- This gear passes a gearbox's output to a parallel shaft 160 mm away, at 1:1. It must come loose from its own shaft, unharmed, when a tool jams.
- Datum: the face of a retaining ring on the 25 mm shaft. From there the shaft is free for 46 mm, up to a ball bearing whose inner ring is 33.6 mm across.
- The mating spur gear has 64 teeth of module 2.5, 20°, and lies between 0 and 22 mm from the datum.
- A 4 mm pin crosses the shaft 33 mm from the datum. It is 40 mm long and shears at 100 N m; nothing else may drive the gear.
- Speed up to 2,660 rpm, splashed with oil.
- The housing leaves a radius of 86 mm.
- One per machine, 40 machines a year.

The ratio and the centre distance settle the teeth: 64 of module 2.5, 22 mm wide. At 100 N m the tooth force is 100 / 0.08 = 1,250 N, which bends a tooth with about 54 N/mm². The gear is turned from 16MnCr5, hobbed and case-hardened.

It has no keyway. The bore is ground to 25.02 mm, so once the pin has parted the gear can turn on its shaft.

A 40 mm hub carries the pin on both sides of the shaft, over 7.5 mm each. At the shearing load each side presses with 4 kN on 30 mm², or 133 N/mm², so the pin fails and not its hole. The hole goes right through hub and shaft, so the stubs can be driven out once the two are lined up again.

The last 2 mm of the hub narrow to 33 mm, so that it touches only the bearing's inner ring. Gear and hub together fill the 46 mm, and no spacer is needed.

CAD program (CadQuery, mm):

```python
"""Output transfer gear. Only the shear pin drives it."""

import math
import cadquery as cq

TIGHT = 0.02
BACKLASH = 0.15
GEAR_MODULE = 2.5
TRANSFER_TEETH = 64
SHEAR_PIN_D = 4  # mild steel; it parts at 100 N m
STUB_GEAR_Z, TRANSFER_FACE = 104, 22
UPRIGHT_Y = 710
SHAFT_D = 25
CARTRIDGE_Z = (42, 80, 90)


def polar(radius, degrees):
    return radius * math.cos(math.radians(degrees)), radius * math.sin(math.radians(degrees))


def flank(module, count, backlash=BACKLASH):
    """Radii and half angles of an involute tooth of 20 degrees, from root to tip."""
    pitch, pressure = module * count / 2, math.radians(20)
    base, root, tip = pitch * math.cos(pressure), pitch - 1.25 * module, pitch + module
    involute = lambda angle: math.tan(angle) - angle
    half = lambda r: math.pi / 2 / count - backlash / 4 / pitch + involute(pressure) - involute(math.acos(base / r))
    return [(r, math.degrees(half(r))) for r in (root, (root + tip) / 2, tip)]


def gear(module, count, width):
    """A spur gear. One tooth is centred on +x."""
    side = flank(module, count)
    profile = cq.Workplane("XY")
    for k in range(count):
        angle = 360 * k / count
        rise = [polar(r, angle - half) for r, half in side]
        fall = [polar(r, angle + half) for r, half in side[::-1]]
        profile = profile.lineTo(*rise[0]) if k else profile.moveTo(*rise[0])
        profile = (
            profile.threePointArc(rise[1], rise[2])
            .threePointArc(polar(side[-1][0], angle), fall[0])
            .threePointArc(fall[1], fall[2])
        )
    return profile.close().extrude(width)


TRANSFER_AT, OUTPUT_BEARING = -UPRIGHT_Y - STUB_GEAR_Z - TRANSFER_FACE, -UPRIGHT_Y - CARTRIDGE_Z[1]
SHEAR_PIN_Z, SHEAR_HUB_D = TRANSFER_FACE + 11, 40

end = OUTPUT_BEARING - TRANSFER_AT

hub = (
    cq.Workplane("XY")
    .circle(SHEAR_HUB_D / 2)
    .extrude(end - 2)
    .union(cq.Workplane("XY").circle(33 / 2).extrude(end))
    .faces(">Z")
    .edges()
    .chamfer(0.5)
)
shaft = cq.Workplane("XY").circle((SHAFT_D + TIGHT) / 2).extrude(end)
shear_pin = cq.Workplane("XZ", origin=(0, 0, SHEAR_PIN_Z)).circle(SHEAR_PIN_D / 2).extrude(40, both=True)

wheel = (
    gear(GEAR_MODULE, TRANSFER_TEETH, TRANSFER_FACE)
    .union(hub)
    .cut(shaft)
    .faces("<Z or >Z")
    .edges(cq.selectors.RadiusNthSelector(0))
    .chamfer(0.5)
    .cut(shear_pin)
)

result = wheel
```
